- The moving conductor of one breaker pole: 400 A continuous, 6,000 a year.
- Datum: the crossbar's axis with the contacts shut; x toward the contact, z away from the fixed one.
- Crossbar: round corners of 17.8 mm diameter, on which the arm turns freely.
- Contact tip: 14 × 12 mm, brazed on at x = 72, its back at z = 6.
- A carrier on the crossbar has cheeks 12.4 mm apart and a 5 mm rivet at x = 34, z = 3. The arm may lag it by about 2° as the contacts press, and must be free to fly 10° open on a short circuit.
- Spring: 8 mm outside, at x = 45, under the carrier's roof at z = 20; 5.9 N/mm, 33 mm free. The contact needs about 29 N.
- A flexible shunt's end, 24 × 12 mm, is brazed on behind the axis. It should stand upright when the arm is 20.6° open.
- The arm passes a slot 13.4 mm wide.

Carrier and slot settle the thickness at 12 mm, and the section must come from height. Copper is the choice for current and for brazing. Round the 18 mm bore the hub leaves 5 mm on each side, together 120 mm². The spring's seat, 9.2 mm wide, leaves about 119 mm². So the worst density is 3.4 A/mm².

The seat's floor is at z = −5, which makes the spring 25 mm long when shut: 8 × 5.9 = 47 N, or 47 × 45 / 72 = 29 N at the contact. The rivet passes a slot 6 mm wide and 12.4 mm long. One end limits the lag; the other lets the contact fly 12 mm open. The tail's face is tilted by 20.6° so that the shunt stands upright with the arm open.

The outline is laser cut from 12 mm plate. Bore, slot and seat are milled, as they locate moving pieces. The arm stays unplated for brazing.

CAD program (CadQuery, mm):

```python
"""Contact arm. Shut, about the crossbar. The contact lies toward -x here, so the brief's x changes its sign. The carrier's rivet passes its slot, which limits the wipe and lets a short circuit blow the contact 12 open."""

import math
import cadquery as cq

ARM_T, ARM_HUB, ARM_TAIL, ARM_TAIL_Z, ARM_SLOT = 12, 14, 16, (1, 15), 6
ARM_OUTLINE = [(0, -11), (-49, -11), (-57, 1), (-63, 4), (-64, 6), (-80, 6), (-81, 16), (-59, 16), (-54, 10.5), (-44, 12), (0, 12)]
ARM_BACK = 16
ARM_SPRING_X = -45
ARM_SPRING_Z = -5
ARM_SEAT_D = 9.2
CROSSBAR_BORE = 18
CONTACTS_OPEN, WIPE, BLOW_OPEN = 23, 2.4, 10
CARRIER_PIN = (-34, 3)
PIVOT_D = 5


def turned(point, angle, about=(0, 0)):
    """A point (x, z), given from a pivot, after the pivot has turned about +y."""
    c, s = math.cos(math.radians(angle)), math.sin(math.radians(angle))
    return (about[0] + point[0] * c + point[1] * s, about[1] - point[0] * s + point[1] * c)


ARM_OPEN = CONTACTS_OPEN - WIPE
ARM_SLOT_PLAY = math.degrees((ARM_SLOT - PIVOT_D) / 2 / math.hypot(*CARRIER_PIN))
ARM_SLOT_ENDS = [turned(CARRIER_PIN, angle) for angle in (WIPE - ARM_SLOT_PLAY, ARM_SLOT_PLAY - BLOW_OPEN)]


def oblong(a, b, width):
    """A slot about the centres of its two ends."""
    dx, dz = b[0] - a[0], b[1] - a[1]
    return (
        cq.Workplane("XZ", origin=(0, ARM_T, 0))
        .center((a[0] + b[0]) / 2, (a[1] + b[1]) / 2)
        .slot2D(math.hypot(dx, dz) + width, width, math.degrees(math.atan2(dz, dx)))
        .extrude(2 * ARM_T)
    )


def arm_blank():
    side = cq.Workplane("XZ", origin=(0, ARM_T / 2, 0))
    tail = [turned(p, -ARM_OPEN) for p in ((0, -ARM_HUB / 2), *((ARM_TAIL, z) for z in ARM_TAIL_Z), (0, ARM_HUB - 2))]
    # The hub's seam lies inside the arm
    hub = side.circle(ARM_HUB).extrude(ARM_T).rotate((0, 0, 0), (0, 1, 0), 180)
    return (
        side.polyline(ARM_OUTLINE).close().extrude(ARM_T)
        .union(hub)
        .union(side.polyline(tail).close().extrude(ARM_T))
        .edges("|Y")
        .fillet(1)
    )


bore = cq.Workplane("XZ", origin=(0, ARM_T, 0)).circle(CROSSBAR_BORE / 2).extrude(2 * ARM_T)
spring_seat = (
    cq.Workplane("XY", origin=(ARM_SPRING_X, 0, ARM_SPRING_Z))
    .circle(ARM_SEAT_D / 2)
    .extrude(ARM_BACK - ARM_SPRING_Z)
)

result = arm_blank().cut(bore).cut(oblong(*ARM_SLOT_ENDS, ARM_SLOT)).cut(spring_seat)
```
